- Short fixed arm at the front of a palm-sized rover; it holds up a heart.
- Datum: the tub's front face, at the middle of the floor of an opening 4.9 mm wide and 4.5 mm high. The opening runs 11 mm back, has a 0.3 mm chamfer round its mouth and is free behind.
- The heart stands upright, its stem centred 10.2 mm ahead of the face. The stem's foot is 3.6 mm wide, 4.2 mm front to back and 4.3 mm long. Each flank has a notch 0.5 mm deep, from 1.2 to 2.75 mm above the end, open to the front from 0.9 mm behind the stem's centre.
- Both joints go together by hand, without glue, and must not wobble.
- Loads: 10 N down at the arm's end; 10 N backwards on the heart, 18.8 mm above the arm.
- Room ahead of the face: 22 mm.
- 100 a year, indoors.

Two glueless joints mean springs, and printed springs should bend along their layers. So the arm is PLA, printed flat, with every finger lying on the bed.

The tab is 4.6 × 4.2 mm and solid for its first 3 mm. Behind that a tongue, 1.6 mm wide, runs between two 1 mm fingers, whose barbs catch by 0.45 mm at about 1% strain. With 10 N at the end of the 17.6 mm reach, the tongue pushes up on the roof with 21 N, 5.7 mm from its root: about 26 MPa. Crush ribs on top press the tab onto the opening's floor, so the arm doesn't droop; one on each side centres it.

The bar is 5 mm square and widens to an 11.6 mm block round the heart's blind socket. There two pawls, tapering from 0.9 to 0.6 mm, snap 0.35 mm into the stem's notches. Four more crush ribs stop the heart from rocking.

CAD program (CadQuery, mm):

```python
"""Arm. Origin: on its underside, where it meets the front wall."""

import cadquery as cq

EDGE = 0.5                  # chamfer on the pockets' upper corners, and length of the crush ribs' lead-in
FINE_EDGE = 0.3             # chamfer on the arm's other edges, and lead-in of tab and socket
PUSH_GAP = 0.1              # a side, round a stem that is pushed into an upright socket
CRUSH_R, CRUSH_BITE = 0.4, 0.05             # round ribs take the play out of a socket; how far each is crushed
ARM_WIDTH, ARM_THICK, ARM_REACH = 5, 5, 17.6
COLLAR_WIDTH, COLLAR_HEIGHT, COLLAR_THICK, COLLAR_R = 6.2, 6, 1.4, 2.4      # flush with the underside, which lies on the bed
HAND_LENGTH, HAND_WIDTH, HAND_CUT = 11.6, 11.6, 2.2         # the block that holds the heart
TAB_WIDTH, TAB_HEIGHT, TAB_GRIP = 4.6, 4.2, 11
TAB_PLAY, TAB_HEADROOM, TAB_END_PLAY = 0.15, 0.3, 0.2       # a side, under the bridged roof, and behind the barbs
TAB_ROOT, TAB_FINGER, TAB_SLOT = 3, 1, 0.5                  # solid through the wall, then a tongue between two fingers
TAB_TONGUE = 9.6            # the tongue's end, from the wall
TAB_RIB, TAB_RIBS_APART = 1.8, 3.4                          # short ribs, so that a thumb pushes the arm home
TAB_BARB, TAB_LAND, TAB_LEAD = 0.6, 0.5, 2
PAWL_ROOT, PAWL_TIP, PAWL_HEIGHT = 16.4, 10, 3.3            # a pawl on each side of the heart's socket, from the wall
PAWL_THICK, PAWL_THIN = 0.9, 0.6                            # at its root and at its tip
PAWL_GAP, PAWL_HEADROOM = 0.7, 0.8                          # round it, and under the pocket's bridged roof
PAWL_NOSE, PAWL_CATCH = 0.9, 0.35                           # the nose's length, and how far it reaches into the tenon
HEART_X = 10.2              # the heart's stem, from the front wall
HEART_THICK = 4.2
TENON_WIDTH = 3.6
TENON_LENGTH, TENON_FOOT = 4.3, 1.2         # it stands on the socket's floor; a notch in each flank begins above its foot
TENON_LEAD, PAWL_PLAY = 0.8, 0.15           # the foot's ramp; the room round a pawl's nose in its notch


def socket(mouth, width, height, depth):
    """A rectangular socket with a lead-in, going in against the normal of the plane mouth."""
    lead_in = (
        cq.Workplane(mouth)
        .rect(width + 2 * FINE_EDGE, height + 2 * FINE_EDGE)
        .workplane(offset=-FINE_EDGE)
        .rect(width, height)
        .loft()
    )
    return cq.Workplane(mouth).rect(width, height).extrude(-depth).union(lead_in)


def crush_rib(length):
    """A round rib with a lead-in at its tip. It runs along +z; its crest lies on that axis and looks along +y."""
    return (
        cq.Workplane("XZ", origin=(0, -CRUSH_R, 0))
        .polyline([(0, 0), (CRUSH_R, 0), (CRUSH_R, length - EDGE), (CRUSH_R - FINE_EDGE, length), (0, length)])
        .close()
        .revolve(360, (0, 0, 0), (0, 1, 0))
    )


catch, side = -TAB_GRIP - TAB_END_PLAY, TAB_WIDTH / 2
tip, tongue = catch - TAB_LAND - TAB_LEAD, side - TAB_FINGER - TAB_SLOT
cheek, wall, floor = TENON_WIDTH / 2 + PUSH_GAP, HEART_THICK / 2 + PUSH_GAP, ARM_THICK - TENON_LENGTH

arm = (
    cq.Workplane()
    .box(HAND_LENGTH, HAND_WIDTH, ARM_THICK, centered=(False, True, False))
    .translate((ARM_REACH - HAND_LENGTH, 0, 0))
    .edges("|Z")
    .chamfer(HAND_CUT)
    .union(cq.Workplane().box(ARM_REACH - HAND_CUT, ARM_WIDTH, ARM_THICK, centered=(False, True, False)))
    .faces("|Z")
    .edges("not <X")
    .chamfer(FINE_EDGE)
)
collar = (
    cq.Workplane()
    .box(COLLAR_THICK, COLLAR_WIDTH, COLLAR_HEIGHT, centered=(False, True, False))
    .edges("|X and >Z")
    .fillet(COLLAR_R)
    .edges("|X and <Z")
    .chamfer(FINE_EDGE)
)
arm = arm.union(collar)

# The tab: a stiff tongue between two fingers, whose barbs open behind the opening
slot = (
    cq.Workplane()
    .center(-TAB_ROOT - TAB_GRIP, tongue + TAB_SLOT / 2)
    .slot2D(2 * TAB_GRIP, TAB_SLOT)
    .extrude(TAB_HEIGHT)
)
tab = (
    cq.Workplane()
    .polyline([(0, 0), (0, side), (catch, side), (catch, side + TAB_BARB), (catch - TAB_LAND, side + TAB_BARB),
               (tip, side - FINE_EDGE), (tip, side - TAB_FINGER), (-TAB_TONGUE, side - TAB_FINGER), (-TAB_TONGUE, 0)])
    .close()
    .extrude(TAB_HEIGHT)
    .cut(slot)
    .mirror("XZ", union=True)
)
arm = arm.union(tab)

# Crush ribs on root and tongue press the tab onto the floor of its opening, and one on each side centres it
along_tab = cq.Plane(origin=(0, 0, 0), xDir=(0, -1, 0), normal=(-1, 0, 0))
top_rib = crush_rib(TAB_RIB).val()
side_rib = crush_rib(TAB_RIB).rotate((0, 0, 0), (0, 0, 1), -90).val()
arm = arm.union(
    cq.Workplane(along_tab)
    .center(0, TAB_HEIGHT + TAB_HEADROOM + CRUSH_BITE)
    .pushPoints([(-TAB_RIBS_APART / 2, 0, 0), (TAB_RIBS_APART / 2, 0, 0), (0, 0, TAB_TONGUE - TAB_RIB)])
    .eachpoint(lambda loc: top_rib.moved(loc), True)
).union(
    cq.Workplane(along_tab)
    .center(0, TAB_HEIGHT / 2)
    .polarArray(side + TAB_PLAY + CRUSH_BITE, 0, 360, 2)
    .eachpoint(lambda loc: side_rib.moved(loc), True)
)

# Blind socket for the heart, with two pockets from below for the pawls
arm = arm.cut(socket(cq.Plane.XY((HEART_X, 0, ARM_THICK)), 2 * wall, 2 * cheek, TENON_LENGTH))
pockets = (
    cq.Workplane()
    .box(PAWL_ROOT - PAWL_TIP + PAWL_GAP, PAWL_THICK + 2 * PAWL_GAP, PAWL_HEIGHT + PAWL_HEADROOM,
         centered=(False, True, False))
    .edges("|X and >Z")
    .chamfer(EDGE)
    .translate((PAWL_TIP - PAWL_GAP, cheek + PAWL_THICK / 2, 0))
    .mirror("XZ", union=True)
)
arm = arm.cut(pockets)

# The pawls bend along their layers; each nose has a ramp on top and a square underside
nose, under = TENON_WIDTH / 2 - PAWL_CATCH, floor + TENON_FOOT + PAWL_PLAY
pawls = (
    cq.Workplane()
    .polyline([(PAWL_TIP, cheek), (PAWL_ROOT, cheek), (PAWL_ROOT, cheek + PAWL_THICK), (PAWL_TIP, cheek + PAWL_THIN)])
    .close()
    .extrude(PAWL_HEIGHT)
    .union(
        cq.Workplane("YZ")
        .workplane(offset=PAWL_TIP)
        .polyline([(cheek, under), (cheek, PAWL_HEIGHT), (nose, PAWL_HEIGHT - TENON_LEAD), (nose, under)])
        .close()
        .extrude(PAWL_NOSE)
    )
    .mirror("XZ", union=True)
)
arm = arm.union(pawls)

# A crush rib on each wall keeps the heart from rocking; those at the sides stand behind the pawls
heart_rib = crush_rib(TENON_LENGTH).rotate((0, 0, 0), (0, 0, 1), 90).val()
for x, reach, turn in ((HEART_X, HEART_THICK / 2, 0), (PAWL_TIP - PAWL_GAP - CRUSH_R, TENON_WIDTH / 2, 90)):
    arm = arm.union(
        cq.Workplane("XY", origin=(x, 0, floor))
        .polarArray(reach - CRUSH_BITE, turn, 360, 2)
        .eachpoint(lambda loc: heart_rib.moved(loc), True)
    )

result = arm
```
